- Gives grip to the middle segment of a robot thumb, a hollow painted metal casting.
- Measured from the segment's inner joint, whose outer joint is 22.7 mm away.
- The casting has a recess 0.9 mm deep all the way round, from about 6 to 19 mm on the gripping side and 10 to 20 mm on the back.
- The casting is about 18 mm wide and 20 mm deep there.
- Neighbouring segments swing close to both ends, so nothing may spread beyond the recess lengthwise. On the gripping side up to 0.5 mm may stand proud.
- It must not creep or roll off when handles, sometimes oily, are dragged across it.
- For 1,000 thumbs a year.

A loose ring could roll out of so shallow a recess. I mould the band straight onto the finished casting instead, so it fills the recess to its slanted edges. That alone would not hold it: on the gripping side those edges open outward, and the rubber does not stick to paint or untreated aluminium. So the recess is masked when the casting is painted, then blasted and coated with a bonding agent for nitrile rubber, which ties the band to the metal as it cures. The paint must be one that stands the heat of the mould. Nitrile rubber stands the oil.

The body is 0.9 mm thick and flush with the casting all round, which keeps the ends clear of the neighbouring segments.

Only the gripping side is raised. Three arched ribs, 3 mm apart, 0.8 mm wide and 0.35 mm proud, lie across the direction in which a handle would slip along the thumb. The rubber enters the mould through the crest of one rib, so any mark that it leaves is on a raised edge and not in the flush surface.

CAD program (FreeCAD, mm):

```python
"""Thumb band."""

import math
import FreeCAD as App
import Part
from FreeCAD import Vector

FINGER_PAD = 0.9
FINGER_RIB = 0.35
RIB_W = 0.8
MIDDLE_ROWS = [(-7.5, -14.4, 4.8, 8.7), (-3, -15.5, 6.3, 9.2), (3, -15.2, 7, 9.3), (11, -13.5, 6.5, 8.9), (19, -11.2, 5.5, 8.1), (27.5, -8.5, 4.6, 7.2)]


def turned(point, angle, about=(0, 0)):
    """The point, given from `about`, turned counter-clockwise."""
    c, s = math.cos(math.radians(angle)), math.sin(math.radians(angle))
    return about[0] + point[0] * c - point[1] * s, about[1] + point[0] * s + point[1] * c


def heading(a, b):
    return math.degrees(math.atan2(b[1] - a[1], b[0] - a[0]))


def joined(corners):
    """A face from corners that are (point,) or (start, middle, end) of an arc."""
    edges = []
    for this, following in zip(corners, corners[1:] + corners[:1]):
        if len(this) == 3:
            edges.append(Part.Arc(*this).toShape())
        if (following[0] - this[-1]).Length > 1e-6:
            edges.append(Part.LineSegment(this[-1], following[0]).toShape())
    return Part.Face(Part.Wire(edges))


def outline(y, *points):
    """A polygon at y through (x, z) or (x, z, corner radius)."""
    points = list(points)
    corners = []
    for before, p, after in zip(points[-1:] + points, points, points[1:] + points[:1]):
        if len(p) < 3 or not p[2]:
            corners.append((p[:2],))
            continue
        come = heading(before, p)
        turn = (heading(p, after) - come + 180) % 360 - 180
        r, leg = math.copysign(p[2], turn), p[2] * math.tan(math.radians(abs(turn) / 2))
        centre = turned((-leg, r), come, p)
        corners.append(tuple(turned((0, -r), come + turn * k / 2, centre) for k in range(3)))
    return joined([[Vector(x, y, z) for x, z in corner] for corner in corners])


SPANS, DRAFT = 14, math.tan(math.radians(1.5))
FULLNESS = 3


def spline(points, start, end):
    """A cubic spline through the points at parameters 0, 1, 2..., with these end derivatives."""
    n = len(points) - 1
    factors, sums = [0], [start]
    for k in range(1, n):
        factor = 1 / (4 - factors[-1])
        sums.append(((points[k + 1] - points[k - 1]) * 3 - sums[-1]) * factor)
        factors.append(factor)
    slopes = [end]
    for factor, total in zip(factors[::-1], sums[::-1]):
        slopes.append(total - slopes[-1] * factor)
    slopes = slopes[::-1]
    poles = [points[0], points[0] + start * (1 / 3)]
    for k in range(1, n):
        poles.append(points[k] * 2 - points[k + 1] + (slopes[k] * 2 + slopes[k + 1]) * (1 / 3))
    poles += [points[n] - end * (1 / 3), points[n]]
    curve = Part.BSplineCurve()
    curve.buildFromPolesMultsKnots(poles, [4] + [1] * (n - 1) + [4], [float(k) for k in range(n + 1)], False, 3)
    return curve.toShape()


def half_section(x, z0, z1, high):
    """Half a superellipse across X, from z1 over the height `high` toward -y to z0; it leans in from its widest line by the draft."""
    z, half, lean = (z0 + z1) / 2, (z1 - z0) / 2, DRAFT * abs(high)
    fine = []
    for k in range(401):
        t = k * math.pi / 400
        r = abs(math.sin(t)) ** (2 / FULLNESS) if 0 < k < 400 else 0
        fine.append(Vector(x, -high * r, z + (half - lean * r) * math.copysign(abs(math.cos(t)) ** (2 / FULLNESS), math.cos(t))))
    run = [0]
    for a, b in zip(fine, fine[1:]):
        run.append(run[-1] + (b - a).Length)
    points, i = [fine[0]], 0
    for k in range(1, SPANS):
        s = run[-1] * k / SPANS
        while run[i + 1] <= s:
            i += 1
        points.append(fine[i] + (fine[i + 1] - fine[i]) * ((s - run[i]) / (run[i + 1] - run[i])))
    points.append(fine[-1])
    speed = run[-1] / SPANS / math.hypot(lean, high)
    return spline(points, Vector(0, -high, -lean) * speed, Vector(0, high, -lean) * speed)


def even(rows, count):
    """Rows at even steps, on curves that pass through the given ones and never overshoot them."""
    steps = [math.hypot(b[0] - a[0], max(abs(v - u) for u, v in zip(a[1:], b[1:]))) for a, b in zip(rows, rows[1:])]
    rates = [[(v - u) / h for u, v in zip(a, b)] for a, b, h in zip(rows, rows[1:], steps)]
    slopes = [rates[0], *([2 * p * q / (p + q) if p * q > 0 else 0 for p, q in zip(a, b)] for a, b in zip(rates, rates[1:])), rates[-1]]
    out = []
    for i in range(count):
        s, k = i * sum(steps) / (count - 1), 0
        while k < len(steps) - 1 and s > steps[k]:
            s, k = s - steps[k], k + 1
        t, h = s / steps[k], steps[k]
        out.append([(1 + 2 * t) * (1 - t) ** 2 * a + t * (1 - t) ** 2 * h * p + t * t * (3 - 2 * t) * b + t * t * (t - 1) * h * q
                    for a, b, p, q in zip(rows[k], rows[k + 1], slopes[k], slopes[k + 1])])
    return out


def sculpted(rows, count, inset=0):
    """A smooth solid along X through rows (x, z0, z1, half width), `inset` under that skin."""
    near = [(rows[max(k - 1, 0)], rows[min(k + 1, len(rows) - 1)]) for k in range(len(rows))]
    rows = [(r[0], *(r[i] + inset * math.hypot(1, (b[i] - a[i]) / (b[0] - a[0])) * (1 if i == 1 else -1) for i in range(1, 4))) for r, (a, b) in zip(rows, near)]
    rows[0] = (rows[0][0] - abs(inset) / 2, *rows[0][1:])
    rows[-1] = (rows[-1][0] + abs(inset) / 2, *rows[-1][1:])
    wires = [Part.Wire([half_section(x, z0, z1, half), half_section(x, z0, z1, -half)]) for x, z0, z1, half in even(rows, count)]
    return Part.makeLoft(wires, True, False, False, 8)


def middle_skin(inset=0):
    return sculpted(MIDDLE_ROWS, 10, inset)


def ribs(proud_skin, z, places, half=3.7):
    """Arched grip ribs across the segment, up from z, at places along x: what they take in of a body that stands a little proud of the skin."""
    solids = []
    for x in places:
        arch = joined([
            (Vector(x - 1.1, half, z), Vector(x, 0, z), Vector(x - 1.1, -half, z)),
            (Vector(x - 1.1 + RIB_W, -half, z), Vector(x + RIB_W, 0, z), Vector(x - 1.1 + RIB_W, half, z)),
        ])
        solids += arch.extrude(Vector(0, 0, 12)).common(proud_skin).Solids
    return solids


def band_zone():
    zone = outline(12, (5.9, 9), (6.2, 2.5, 4), (7.4, -2, 6), (6.2, -8.5, 5), (12.5, -16.5), (19.8, -13), (20.3, -5.5, 5), (17.9, 0.5, 4), (19.4, 8))
    return zone.extrude(Vector(0, -24, 0)).cut(middle_skin(FINGER_PAD))


def thumb_band_skin():
    return middle_skin().multiFuse(ribs(middle_skin(-FINGER_RIB), 2, (8.5, 11.5, 14.5), 4.4))


def make_thumb_band():
    return thumb_band_skin().common(band_zone())


result = make_thumb_band()
Part.show(result)
```
